- Carries and insulates one phase of a 12 kV breaker: 42 kV for a minute, 75 kV impulse. Indoor, with dust and condensation.
- Datum: the steel deck, on the interrupter's axis; x points to the front.
- Cast in: interrupter with rubber cushion, 96 mm across, z 225 to 397, and its 28 mm stem above; two copper terminals, 45 mm across, faces at x −110, z 163 and 438, the upper one with a 25 mm screw well over the stem, plugged up to z 451; four 16 x 28 mm threaded inserts at x −68 and 52, y ±47.
- Rubber sleeves stretch over 78 mm bosses round the terminals, lapping 19 mm.
- Below the interrupter, a moving rod, 66 mm across, and a 40 mm wide link to the lower terminal need room, open to the deck, with cooling air.
- Five silicone rings are bonded to the primed wall of that room, at z 23 to 79, and stand 11 mm in from it.
- Neighbouring poles stand at 210 mm pitch.
- Load: 1.7 kN sideways at z 311; 3.1 kN along the axis.
- 4500 a year.

Solid insulation has to surround live parts without voids, so the body is epoxy, cast round its inserts by pressure gelation. At 4500 a year the heated mould pays.

The column is 118 mm across, which leaves 11 mm of resin over the cushion. Below, a hollow skirt gives room for rod and link. Its wall is about 8 mm just above the foot, and the side load bends it with 1.7 kN × 266 mm = 452 N m, or about 5 MPa.

The mould parts in the plane x = 0, through the axis, and the core draws downward with 0.5° of draft. The cavity therefore has no ribs, and its bare wall gives a surface path of only 155 mm from the lower terminal to the deck, or 13 mm per kV, where dust and condensation ask for 20. The five bonded rings add about 20 mm each and bring it to about 255 mm, or 21 mm per kV; without them the pole must not go into service. Outside, five sheds at 14 mm pitch stand 10.5 mm proud of the skirt's back, on the surface path from the lower terminal to the deck.

The foot is 150 x 124 mm and 45 mm thick, so that it covers the 28 mm inserts. A notch 68 mm wide lets in air. Blends of 3 to 5 mm ease the corners at boss and foot.

The model, in CadQuery:

```python
"""Pole body. Epoxy, cast round interrupter, terminals and foot inserts; the mould parts at x = 0, and the core draws downward.
Here z = 0 lies 120 below the deck, so each z is 120 more than in the brief."""

import cadquery as cq
from math import dist, radians, sin, tan

RAIL_Z = 3  # top of the rails that carry the breaker
LOWER_ARM_Z = RAIL_Z + 280
UPPER_ARM_Z = LOWER_ARM_Z + 275
POLE_R, POLE_SHOULDER_Z, POLE_HEAD_R = 59, 549, 40
BAY_R, POLE_ROOM_R, CORE_DRAFT = 51, 50.5, 0.5
SKIRT_X, SEAM_W, SEAM_H, BLEND_R = -26, 1, 0.3, 3
SHED_X, SHED_R, SHED_Z, SHED_PITCH, SHEDS = -38, 57, 171, 14, 5
FOOT_X0, FOOT_X1, FOOT_HALF, FOOT_H = -83, 67, 62, 45
FOOT_BOLTS = [(x, y) for x in (-68, 52) for y in (-47, 47)]  # (x, y)
INSERT_D = 16
INSERT_L = 28
INSERT_GROOVE = (11, 15)
BOSS_R, TERMINAL_X = 39, -110
TERMINAL_R = 22.5
TERMINAL_NECK_R = 18.5
TERMINAL_GRIP = 12
TERMINAL_GROOVE = (12, 18)
SCREW_WELL_D = 25
WELL_PLUG_T = 2.5
LINK_PAD_L = 28
LINK_PAD_Z = LOWER_ARM_Z - 8
LINK_PAD_END_X = -51
FLEX_W = 40
BOTTLE_Z = 345
CUP_H = 10
CUP_R = 44.5
CUP_BEND = 6
CERAMIC_R = 46
CERAMIC_L = 75
SHIELD_T = 1
CUSHION_T = 2
BOTTLE_MID_Z = BOTTLE_Z + CUP_H + CERAMIC_L + SHIELD_T
BOTTLE_TOP_Z = 2 * BOTTLE_MID_Z - BOTTLE_Z
STEM_R = 14
STEM_SEAT_Z = UPPER_ARM_Z - 11
WELL_PLUG_Z = STEM_SEAT_Z + TERMINAL_GRIP + 9.5
DECK_Z = 120


def outline(points, plane="XY", origin=(0, 0, 0)):
    """A closed wire through corners (u, v), or (u, v, radius) where they are round."""
    corners = []
    for before, here, after in zip(points[-1:] + points[:-1], points, points[1:] + points[:1]):
        if len(here) == 2:
            corners.append([here])
            continue
        p, r = cq.Vector(*here[:2]), here[2]
        a, b = (cq.Vector(*before[:2]) - p).normalized(), (cq.Vector(*after[:2]) - p).normalized()
        half = a.getAngle(b) / 2
        arc = [p + a * (r / tan(half)), p + (a + b).normalized() * (r / sin(half) - r), p + b * (r / tan(half))]
        corners.append([(v.x, v.y) for v in arc])
    wire = cq.Workplane(plane, origin=origin).moveTo(*corners[0][0])
    for corner, following in zip(corners, corners[1:] + corners[:1]):
        if len(corner) == 3:
            wire = wire.threePointArc(corner[1], corner[2])
        if dist(corner[-1], following[0]) > 1e-6:
            wire = wire.lineTo(*following[0])
    return wire.close()


def slot(r, z):
    """A slot of radius r about the column's axis and the skirt's."""
    return cq.Workplane("XY", origin=(SKIRT_X / 2, 0, z)).slot2D(2 * r - SKIRT_X, 2 * r)


def turned(points):
    """A round piece about z, from half its section: corners (radius, z)."""
    return outline(points, "XZ").revolve(360, (0, 0, 0), (0, 1, 0))


def terminal_face():
    """A terminal's section, along z from its outer face to the groove that anchors it in the resin."""
    near, far = TERMINAL_GROOVE
    return [(0, 0), (TERMINAL_R - 0.5, 0), (TERMINAL_R, 0.5), (TERMINAL_R, near), (TERMINAL_R - 2, near), (TERMINAL_R - 2, far), (TERMINAL_R, far)]


def upper_terminal_section():
    end = 22 - TERMINAL_X
    return terminal_face() + [(TERMINAL_R, 26, 4), (TERMINAL_NECK_R, 32, 4), (TERMINAL_NECK_R, end, 6), (0, end)]


def lower_terminal_section():
    end = LINK_PAD_END_X - TERMINAL_X
    return terminal_face() + [(TERMINAL_R, end), (0, end)]


def lower_terminal_body():
    pad = (
        cq.Workplane("XY", origin=(0, LINK_PAD_Z - LOWER_ARM_Z - TERMINAL_R / 2, LINK_PAD_END_X - TERMINAL_X))
        .rect(2 * TERMINAL_R, TERMINAL_R)
        .extrude(-LINK_PAD_L)
    )
    return turned(lower_terminal_section()).cut(pad)


def insert_section():
    r, (near, far) = INSERT_D / 2, INSERT_GROOVE
    return [(0, 0), (r, 0), (r, near), (r - 1, near), (r - 1, far), (r, far), (r, INSERT_L - 1.5), (r - 1.5, INSERT_L), (0, INSERT_L)]


foot_top, boss_x, cushion_r = DECK_Z + FOOT_H, TERMINAL_X + 1, CERAMIC_R + CUSHION_T + 0.03
skirt_r, room_top = POLE_R - 0.5, BOTTLE_Z - 12
screw_well = (
    cq.Workplane("XZ", origin=(0, WELL_PLUG_Z + WELL_PLUG_T - UPPER_ARM_Z, -TERMINAL_X))
    .circle(SCREW_WELL_D / 2)
    .extrude(-TERMINAL_R)
)
upper = turned(upper_terminal_section()).cut(screw_well)
lower = lower_terminal_body()

# Column, with the elbow of the upper terminal and the boss of the lower one
part = turned([(0, foot_top), (POLE_R, foot_top), (POLE_R, POLE_SHOULDER_Z, 7), (0, POLE_SHOULDER_Z)])
head = [(boss_x, 0), (POLE_HEAD_R, 0), (POLE_HEAD_R, POLE_HEAD_R + 1, POLE_HEAD_R - 1), (boss_x + 20, BOSS_R), (boss_x, BOSS_R, 2)]
elbow = outline(head, "XY", (0, 0, UPPER_ARM_Z)).revolve(360, (0, 0, 0), (1, 0, 0))
part = part.union(elbow).edges("%BSPLINE").fillet(4)
boss = cq.Workplane("YZ", origin=(0, 0, LOWER_ARM_Z)).circle(BOSS_R).extrude(boss_x)
part = part.union(boss).edges("%BSPLINE").filter(lambda e: e.Center().z < BOTTLE_Z).fillet(5)

# The seam that the mould leaves over the head and down each side
seam_r = BOSS_R + (POLE_HEAD_R + 1 - BOSS_R) * (boss_x + 20) / (boss_x + 20 - POLE_HEAD_R)
part = part.union(
    outline([(-SEAM_W / 2, seam_r - 0.1), (0, seam_r + SEAM_H), (SEAM_W / 2, seam_r - 0.1)], "XY", (0, 0, UPPER_ARM_Z))
    .revolve(360, (0, 0, 0), (1, 0, 0))
)
for s in (-1, 1):
    part = part.union(
        outline([(-SEAM_W / 2, s * (POLE_R - 0.1)), (0, s * (POLE_R + SEAM_H)), (SEAM_W / 2, s * (POLE_R - 0.1))], "XY", (0, 0, foot_top))
        .extrude(POLE_SHOULDER_Z - 8 - foot_top)
    )

# Skirt, blended into the boss, and its sheds
skirt = (
    slot(skirt_r, foot_top)
    .extrude(LOWER_ARM_Z + 1 - foot_top, taper=0.2)
    .faces(">Z").edges().fillet(8)
    .union(boss)
    .edges(cq.selectors.BoxSelector((-82, -BOSS_R - 0.5, LOWER_ARM_Z - BOSS_R), (-1, BOSS_R + 0.5, LOWER_ARM_Z + 2)))
    .fillet(BLEND_R)
)
part = part.union(skirt)
shed = turned([(0, -3.5), (SHED_R - 16, -3.5), (SHED_R, -1.6, 1.7), (SHED_R, 1.6, 1.7), (SHED_R - 16, 3.5), (0, 3.5)])
for k in range(SHEDS):
    part = part.union(shed.translate((SHED_X, 0, SHED_Z + k * SHED_PITCH)))

# Foot, blended into the skirt, with two ribs, a gusset and an air notch
sole = cq.Sketch().rect(FOOT_X1 - FOOT_X0, 2 * FOOT_HALF).vertices().fillet(8)
sole_origin = ((FOOT_X0 + FOOT_X1) / 2, 0, DECK_Z)
foot = cq.Workplane("XY", origin=sole_origin).placeSketch(sole).extrude(FOOT_H).faces(">Z").edges().fillet(2.5)
y, z = skirt_r - 0.2, foot_top - 0.1
blend = [(y - 1, z - BLEND_R), (y + BLEND_R, z - BLEND_R), (y + BLEND_R, z), (y, z, BLEND_R), (y, z + BLEND_R), (y - 1, z + BLEND_R)]
foot = foot.union(outline(blend, "YZ", (SKIRT_X, 0, 0)).sweep(slot(y, z)))
foot = foot.intersect(cq.Workplane("XY", origin=sole_origin).placeSketch(sole).extrude(2 * FOOT_H))
part = part.union(foot)
for z in (SHED_Z - SHED_PITCH, SHED_Z - 2 * SHED_PITCH - 2):
    rib = (
        cq.Workplane("XY", origin=(SHED_X - SHED_R + 11, 0, z))
        .box(22, 2 * FOOT_HALF - 4, 4)
        .edges("|Z").fillet(10)
        .faces("|Z").edges().fillet(1.7)
    )
    part = part.union(rib)
part = part.union(outline([(POLE_R - 4, foot_top), (FOOT_X1 - 3, foot_top), (POLE_R - 4, foot_top + 22)], "XZ").extrude(10, both=True))
part = part.cut(cq.Workplane("XY", origin=(FOOT_X0 + 15, 0, DECK_Z)).box(30, 68, 10).edges("|X").fillet(2))

# Room for rod, link and the embedded parts
part = part.cut(
    turned([(0, DECK_Z), (POLE_ROOM_R, DECK_Z), (POLE_ROOM_R - (room_top - DECK_Z) * tan(radians(CORE_DRAFT)), room_top, 6), (37, BOTTLE_Z - 4, 2), (36.5, BOTTLE_Z),
            (CUP_R, BOTTLE_Z, CUP_BEND), (CUP_R, BOTTLE_Z + CUP_H), (cushion_r, BOTTLE_Z + CUP_H), (cushion_r, BOTTLE_TOP_Z - CUP_H), (CUP_R, BOTTLE_TOP_Z - CUP_H),
            (CUP_R, BOTTLE_TOP_Z, CUP_BEND), (STEM_R, BOTTLE_TOP_Z), (STEM_R, UPPER_ARM_Z), (0, UPPER_ARM_Z)])
)
part = part.cut(slot(BAY_R, DECK_Z).extrude(LINK_PAD_Z - DECK_Z, taper=CORE_DRAFT))
part = part.cut(cq.Workplane("XY", origin=(LINK_PAD_END_X / 2, 0, LINK_PAD_Z)).rect(-LINK_PAD_END_X, FLEX_W + 8).extrude(40))
for terminal, z in ((upper, UPPER_ARM_Z), (lower, LOWER_ARM_Z)):
    place = cq.Location(cq.Plane(origin=(TERMINAL_X, 0, z), xDir=(0, 1, 0), normal=(1, 0, 0)))
    part = part.cut(cq.Workplane(obj=terminal.val().moved(place)))
seat = turned(insert_section())
for x, y in FOOT_BOLTS:
    part = part.cut(seat.translate((x, y, DECK_Z)))

result = part
```
